Air or nitrogen enters our vacuum oven through a port on its control panel. The user pushes a 1/4 in hose on in front; a 3/8 in tube leads on behind. Design that port as one piece, 300 a year.

Datum is the panel's front face, with z forward. The panel is aluminium 5052-H32, 2.5 mm thick, and its hole is 17.2 mm across with two flats 15.2 mm apart. A 9/16-20 lock nut, 8 mm thick, clamps the port from behind.

The tube is 9.53 mm outside, and its end must lie at z = -29 mm. It is sealed by a ferrule and a 9/16-20 compression nut, which need a 40 degree seat. The port must not turn while that nut is tightened.

Keep at least 4 mm of clear bore. The joint holds vacuum whenever the valve is at vent with the gas shut off. In front of the panel the door's edge passes 26 mm from the port's axis.

I turn the port from 19 mm hexagon bar in stainless 304, which stays clean in moist gas. The bar's own flats remain as a 6 mm thick head for a spanner, and it covers the panel's hole all round.

**In front**, three teeth rise from 6.4 to 7.6 mm over 3 mm each and end in a square step. The hose slides on easily and is held against pulling off. The bore is 4.6 mm, which leaves 0.9 mm of wall under the teeth.

**In the panel**, a 17 mm spigot with flats 15 mm apart keeps the port from turning by hand. It is 2.2 mm long, shorter than the panel is thick, so the nut clamps the panel and not the spigot. The flats can't hold against a spanner: each bears on 4 x 2.2 mm of aluminium at a lever of 2 mm, and at 190 MPa the two yield at 2 x 4 x 2.2 x 2 x 190 = 6700 N mm, or 6.7 N m. The compression nut takes roughly 30 N m, so a second spanner must hold the head while either nut is tightened.

**Behind**, the threaded shank ends 39 mm from the datum: 29 mm to the tube's end plus a 10 mm socket, with the 40 degree seat at its mouth. A 2 mm relief lets the threading tool run out.

The shank is bored 7.1 mm, so the small drill goes about 28 mm deep instead of 57.

CAD program (FreeCAD, mm):

```python
"""Vent barb."""

import FreeCAD as App
import Part
from FreeCAD import Vector
from math import cos, radians, sin, tan

BORE = 7.1
UNF_D = 14.3
SOCKET = 13
BALL_DEPTH = 16
SHANK_L, SOCKET_D, SEAT_D, SEAT_ANGLE, RELIEF_D, RELIEF_W, LEAD_IN = 39, 9.6, 11.6, 40, 12.6, 2, 0.8
SHANK_SOCKET, DRILL_POINT = SHANK_L - BALL_DEPTH - SOCKET, BORE / 2 / tan(radians(70))
KEY_D, KEY_FLATS, KEY_H = 17, 15, 2.2  # the spigot in the panel
FLATS, FLATS_H, BARB_H, BARB_D, BARB_ROOT, BARB_BORE, BARB_RAMP, BARB_STARTS = 19, 6, 28, 7.6, 6.4, 4.6, 3, (0, 5, 10)


def bar(length, width, z0, z1):
    return Part.makeBox(length, width, z1 - z0, Vector(-length / 2, -width / 2, z0))


def hexagon(flats, z0, z1):
    r = flats / 2 / cos(radians(30))
    corners = [Vector(r * cos(radians(a)), r * sin(radians(a)), z0) for a in range(0, 360, 60)]
    return Part.Face(Part.makePolygon(corners + corners[:1])).extrude(Vector(0, 0, z1 - z0))


def turned(*profile):
    """A solid of revolution about z, from (diameter, z) corners."""
    points = [Vector(0, d / 2, z) for d, z in profile]
    return Part.Face(Part.makePolygon(points + points[:1])).revolve(Vector(0, 0, 0), Vector(0, 0, 1), 360)


def bulkhead(head, bore):
    """A port's head on a 9/16-20 shank with the socket and 40 degree ferrule seat of a 3/8 in compression fitting; flats key it in the panel."""
    p = turned((0, 0), (KEY_D, 0), (KEY_D, -KEY_H), (RELIEF_D, -KEY_H), (RELIEF_D, -KEY_H - RELIEF_W), (UNF_D, -KEY_H - RELIEF_W),
               (UNF_D, LEAD_IN - SHANK_L), (UNF_D - 2 * LEAD_IN, -SHANK_L), (0, -SHANK_L))
    for y in (-KEY_FLATS, KEY_FLATS):
        p = p.cut(bar(KEY_D, KEY_FLATS, -KEY_H, 0).translated(Vector(0, y, 0)))
    p = p.fuse(head)
    seat_depth = (SEAT_D - SOCKET_D) / 2 / tan(radians(SEAT_ANGLE / 2))
    p = p.cut(turned((0, -SHANK_L), (SEAT_D, -SHANK_L), (SOCKET_D, seat_depth - SHANK_L), (SOCKET_D, SHANK_SOCKET - SHANK_L),
                     (BORE, SHANK_SOCKET - SHANK_L), (BORE, 0), (0, DRILL_POINT)))
    p = p.cut(Part.makeCylinder(bore / 2, SHANK_L + BARB_H, Vector(0, 0, -SHANK_L)))
    return p.removeSplitter()


teeth = [(d, BARB_H - start - z) for start in BARB_STARTS for d, z in ((BARB_ROOT, 0), (BARB_D, BARB_RAMP), (BARB_ROOT, BARB_RAMP))]
barb = turned((0, BARB_H), *teeth, (BARB_ROOT, FLATS_H), (0, FLATS_H))

result = bulkhead(hexagon(FLATS, 0, FLATS_H).fuse(barb), BARB_BORE)
Part.show(result)
```
